On each of our three drives a hub slides on to a reducer's 20 mm shaft and is clamped by a screw in the shaft's end. Something has to hold the hub off the shaft's shoulder.

From the reducer's flange, the shoulder's face is 12 mm out and the hub's face must stand 22 mm out. The shoulder is 35 mm in diameter. The hub's face is at least 38 mm across, and its 20 mm bore opens to 21 mm at the mouth. Its keyway, 6 mm wide and reaching 12.8 mm from the axis, runs out through that face. The key starts 25 mm out, beyond your piece.

The clamp force is 5 kN. Everything turns together, at up to 430 rpm, and reverses constantly. There are three in a robot, so 450 a year.

The gap is 22 - 12 = 10 mm, so the piece is a plain ring of that length, turned from C45 bar, parted off and faced. The faces set the hub's position and squareness, so they matter more than the diameters.

The bore is 20.5 mm. It clears the shaft and leaves locating to the hub. The outside is 28 mm, well inside both neighbours' faces.

Both outer edges have a 0.5 mm chamfer, which keeps their burrs off the seats. One of the bore's edges bears on the shoulder, where a burr would tilt the hub, so both are broken by 0.2 mm. That opens the bore to 20.9 mm at its ends, still within the 21 mm of the hub's mouth. Contact with the hub then runs from 21 to 27 mm in diameter, or 226 mm², of which the keyway takes 15 mm². At 5 kN on the remaining 211 mm² that is 24 MPa, so the ring will not settle and loosen the screw. It is blackened against rust.

The model, in CadQuery:

```python
"""Shaft spacer. z = 0 is the face against the hub, 22 mm out from the reducer's flange, and z points back toward the flange."""

import cadquery as cq

LEAD_IN = 0.5
BORE_BREAK = 0.2  # keeps burrs off the shaft's shoulder
REDUCER_SHAFT = 20
SHOULDER = 12
HUB_START = 22
END_WASHER_D = 28


def ring(outside, bore, length):
    return cq.Workplane("XY").circle(outside / 2).circle(bore / 2).extrude(length)


def make_shaft_spacer():
    return (
        ring(END_WASHER_D, REDUCER_SHAFT + 0.5, HUB_START - SHOULDER)
        .edges("%CIRCLE")
        .edges(cq.selectors.RadiusNthSelector(-1))
        .chamfer(LEAD_IN)
        .edges("%CIRCLE")
        .edges(cq.selectors.RadiusNthSelector(0))
        .chamfer(BORE_BREAK)
    )


result = make_shaft_spacer()
```
